- Holds the lower part of a robot's front panel at one side. The panel is 3 mm acrylic, and nothing may show on its face.
- Once the screws in the panel's upper part are out, a technician pulls the lower part off by hand, without a tool, and later presses it back on.
- Datum: x = 0 is the inner face of an upright steel plate, 2 mm thick, that stands square to the panel; y = 0 is the panel's back, and y grows inward.
- The plate has a large window whose front edge lies at y = 36.
- The space on the inner side of the plate (x below 0) is free for 30 mm.
- Holding force: roughly 30 to 50 N a clip.
- Two a robot, left and right, 20 a year. One shape should do for both.

A hook that springs over the window's edge does this without a tool. I print it in PA12, which is tough enough to bend again and again, and at 20 a year needs no mould.

A flat foot, 24 x 20 mm and 3 mm thick, is bonded to the panel's back. From it an arm 4 mm thick runs along the steel plate with 0.1 mm of play. Its barb stands 1.5 mm into the window, less than the plate's 2 mm.

The catching face slopes at about 45°, so a pull lets it go. To bend the arm by 1.5 mm at 34.5 mm takes about 20 N, and with friction of 0.3 that makes some 37 N of pull. The strain is 3 x 4 x 1.5 / (2 x 34.5²) = 0.8%.

The tip tapers back behind the arm's face and finds its own way in. The section is the same over its 20 mm width, so turned over it fits the other side.

The part in build123d (millimetres):

```python
"""Panel clip. Bonded behind the front panel; its barb catches in the gusset's window, and lets go at a firm pull."""

from build123d import *

SKIN = 3
TORSO_Y = 239
WINDOW_Y = 200
BARB = 1.5


def outline(corners):
    """A polygon through (x, y) or (x, y, corner radius)."""
    with BuildSketch() as sketch:
        Polygon(*[c[:2] for c in corners], align=None)
        for c in corners:
            if len(c) > 2:
                fillet(sketch.vertices().sort_by_distance((c[0], c[1], 0))[0], c[2])
    return sketch.sketch


def slab(shape, plane, amount, mode=Mode.ADD):
    """A sketch, extruded from plane along its normal."""
    extrude(plane * shape, amount=amount, dir=plane.z_dir, mode=mode)


face, catch = -0.1, TORSO_Y - SKIN - WINDOW_Y
section = [(face, 0), (face, catch), (BARB, catch + BARB), (BARB, catch + 2.5), (-1.5, catch + 9), (face - 4, catch + 9), (face - 4, 3, 2), (-24, 3), (-24, 0)]
with BuildPart() as part:
    slab(outline(section), Plane.XY.offset(-10), 20)

result = part.part
```
